Design the piece between a press brake's piston and its ram, which pushes the ram down with 329 kN, pulls it up with at most 47 kN and lets it tilt slightly; 400 a year, for a million full strokes. Measured from the piston's axis, the ram offers a flat steel shoulder 35 mm thick, from 21 mm in front to 14 mm behind, with M10 threads 72 mm to either side and a large radius that starts 85 mm inboard. The 125 mm piston rod ends in a hollow of 125 mm radius, 11 mm deep, with an M16 thread in its middle; the piece goes onto the piston first, and the ram is then lifted against it.

Pushing and pulling need different shapes, so this is a dome on a flange, turned in one piece from C45. The dome has the hollow's 125 mm radius. It stands 13 mm above the flange and the hollow is 11 mm deep, so the rod's rim stays 2 mm clear and the ram can tilt.

The flange is 15 mm thick and 170 mm long, which ends it just where the ram's radius starts. Two flats make it 90 mm wide. Even if only the 111 mm under the dome carries, less the screw's recess, 329,000 N on 3,350 mm² is 98 N/mm² on the shoulder on average. The piston's axis lies 4 mm behind the middle of that area, which adds 66 N/mm² at the rear edge: 164 N/mm², under half of the 345 N/mm² at which the ram's S355 yields.

An M16 screw from below holds the seat to the piston. Its head lies in a recess 16.5 mm deep, so it clears the shoulder. Two M10 screws go down into the ram beside the rod. Their heads are sunk 8 mm and pass the rod by 1.5 mm.

The model, in CadQuery:

```python
"""Rod seat. Screwed under the piston and down on the ram's solid shoulder: its dome pushes, its flange lifts. Origin on the shoulder."""

import math
import cadquery as cq

SEAT_D, SEAT_W, SEAT_T, SEAT_H, SEAT_R, SEAT_SCREW_X = 170, 90, 15, 28, 125, 72  # flange and dome
CLEAR = {10: 11, 16: 17.5}
CAP_HEAD = {10: 16, 16: 24}  # head
SUNK = {"Lifting screw": 16.5, "Seat screw": 8}  # depths of the counterbores


def seat_dome(top, foot):
    """The cap of the ball on which the piston's end and its seat meet."""
    def at(drop):
        return (math.sqrt(drop * (2 * SEAT_R - drop)), top - drop)
    return (
        cq.Workplane("XZ")
        .moveTo(0, foot)
        .lineTo(*at(top - foot))
        .threePointArc(at((top - foot) / 4), at(0))
        .close()
        .revolve(360, (0, 0, 0), (0, 1, 0))
    )


def seat_blank():
    return (
        cq.Workplane("XY")
        .circle(SEAT_D / 2)
        .extrude(SEAT_T)
        .union(seat_dome(SEAT_H, SEAT_T))
        .faces("<Z")
        .workplane(origin=(0, 0, 0))
        .cboreHole(CLEAR[16], CAP_HEAD[16] + 2, SUNK["Lifting screw"])
    )


blank = seat_blank()
result = (
    blank
    .intersect(cq.Workplane("XY").box(2 * SEAT_D, SEAT_W, SEAT_H + 1, centered=(True, True, False)))
    .copyWorkplane(cq.Workplane("XY", origin=(0, 0, SEAT_T)))
    .pushPoints([(-SEAT_SCREW_X, 0), (SEAT_SCREW_X, 0)])
    .cboreHole(CLEAR[10], CAP_HEAD[10] + 1, SUNK["Seat screw"])
)
```
